- Job: closes the right rear quarter of a mobile robot's base against feet and dust. Staff take it off on site to reach wheel and castor.
- Datum: floor under the middle of the drive axle; x to the robot's left, y astern, z up.
- Fixing points: two pillars with M4 threads, tops at z 131, at (-222, 118) and (-90, 212).
- Ahead: a moving bumper cover ends at y 20 and can travel 7 mm astern.
- Astern: a fixed dock block, its side at x -69.5.
- Above: the body's skirt starts at z 136 and hides both fixing points. Its back half, from y 20.5 astern, is a door on four screws, which staff take off first.
- Tyre: 150 mm across and 36 wide, centred at (-245, 0, 75); it can rise 8 mm.
- Outside: flush with the base's rounded outline, from about x -291 at the bumper to y 252 at the dock block.
- Indoor use, knocks from shoes and trolleys. 100 a year.

A shallow curved wall with a rim on top suits thermoforming: ABS, 3 mm, trimmed on the router and painted. The flank leans in about 3° toward the top, so the piece leaves its tool, and the top edge is rounded to 7 mm.

The front edge stands at y 29. That leaves 9 mm to the bumper, 2 more than its travel. The inner end stops at x -71, 1.5 mm short of the dock block. The lower edge is at z 58.

The top lies at z 134, so its underside rests on the pillars. It is cut back to a rim, because the raised tyre comes up through that height and reaches about y 55 there. The rim stays wide enough for two 4.5 mm holes over the pillars. With the skirt's door off, a key reaches both screws from above. With both screws out, nothing hooks the cover in, and it draws off sideways.

The part in CadQuery (millimetres):

```python
"""Right stern cover."""

import math
import cadquery as cq

# bottom and top of the skin: z, half width, front, back, middle, fullness ahead and behind
BASE = ((36, 294, -284, 256, -45, 2.6, 2.8), (144, 288, -278, 250, -45, 2.6, 2.8))
WALL = 3
EDGE_R = 7
WIDE_SEAM = 1.5
BASE_Z = (58, 134)
DOOR_Y = 20
BASE_OPENING = ((270, -62), (270, 66), (110, 195))  # one half
OPENING_R = 20
BUMPER_GAP = 9  # the base cover is the bumper, and ends so far ahead of the two stern covers
COVER_POSTS = ((222, 118), (90, 212))
DOCK = (139, 75, 15)
CLEAR_M4 = 4.5


def polar(radius, angle):
    return radius * math.cos(math.radians(angle)), radius * math.sin(math.radians(angle))


def spot(u, turn, depth=0.0):
    """The point of the skin at u, turn degrees round from the front toward +x, and depth under its surface."""
    z, half, ahead, behind, mid, full_ahead, full_behind = [a + (b - a) * u for a, b in zip(*BASE)]
    c, s = polar(1, turn)
    n, reach = (full_ahead, mid - ahead) if c > 0 else (full_behind, behind - mid)
    r = (abs(s) ** n + abs(c) ** n) ** (-1 / n)
    point = cq.Vector(half * r * s, mid - reach * r * c, z)
    return point - outward(u, turn) * depth if depth else point


def outward(u, turn):
    """The skin's normal there."""
    across = spot(u, turn + 0.5) - spot(u, turn - 0.5)
    return across.cross(spot(u + 0.001, turn) - spot(u - 0.001, turn)).normalized()


def solve(rising, value, low, high):
    """Where a rising function reaches a value."""
    for _ in range(36):
        middle = (low + high) / 2
        low, high = (middle, high) if rising(middle) < value else (low, middle)
    return middle


def loop(points):
    parameters = [float(i) for i in range(len(points) + 1)]
    return cq.Wire.assembleEdges([cq.Edge.makeSpline(points, periodic=True, parameters=parameters)])


def levelled(points):
    z = sum(p.z for p in points) / len(points)
    return [cq.Vector(p.x, p.y, z) for p in points]


def skin(loops):
    """The faces through a row of loops, without flat ends."""
    return [face for face in cq.Solid.makeLoft(loops).Faces() if face.geomType() != "PLANE"]


TURNS = [180 + 7.5 * i for i in range(48)]


def rim(z):
    """Where a ball of the edge radius touches the skin and a flat top at z, turn by turn."""
    return [solve(lambda u: spot(u, turn, EDGE_R).z, z - EDGE_R, -0.1, 1.1) for turn in TURNS]


STOPS = rim(BASE_Z[1])


def base_form(depth, count=4):
    """The skin closed by a flat top with a rounded edge, as it lies depth under its surface."""
    rows = [
        [spot(stop * k / (count - 1), turn, depth) for stop, turn in zip(STOPS, TURNS)]
        for k in range(count)
    ]
    rows[0] = levelled(rows[0])
    loops = [loop(points) for points in rows]

    balls = [(spot(u, turn, EDGE_R), outward(u, turn)) for u, turn in zip(STOPS, TURNS)]
    edge = [
        loop([
            centre + (normal * (1 - k / 6) + cq.Vector(0, 0, k / 6)).normalized() * (EDGE_R - depth)
            for centre, normal in balls
        ])
        for k in range(7)
    ]
    faces = [
        *skin(loops),
        cq.Face.makeFromWires(loops[0]),
        *skin(edge),
        cq.Face.makeFromWires(edge[-1]),
    ]
    return cq.Solid.makeSolid(cq.Shell.makeShell(faces)).fix()


def open_base(cover, posts):
    """Cuts the top of a base cover away round posts and wheels, and drills it for its screws."""
    top = cq.Workplane("XY", origin=(0, 0, BASE_Z[1] + 1))
    opening = (
        top.polyline([*BASE_OPENING, *[(-x, y) for x, y in reversed(BASE_OPENING)]])
        .close()
        .extrude(-(WALL + 2))
        .edges("|Z")
        .fillet(OPENING_R)
    )
    screws = top.pushPoints(posts).circle(CLEAR_M4 / 2).extrude(-(WALL + 2))
    return cover.cut(opening).cut(screws)


def make_left_stern_cover():
    """Reaches from the bumper to the dock block; two screws free it, and it draws off sideways."""
    x, y, z = DOCK[0] / 2 + WIDE_SEAM, DOOR_Y + BUMPER_GAP, BASE_Z[0]
    limits = cq.Workplane("XY", origin=(x, y, z)).box(320 - x, 320 - y, 200 - z, centered=False)
    cover = (
        cq.Workplane(obj=base_form(0))
        .intersect(limits)
        .cut(cq.Workplane(obj=base_form(WALL)))
    )
    return open_base(cover, COVER_POSTS)


result = make_left_stern_cover().mirror("YZ")
```
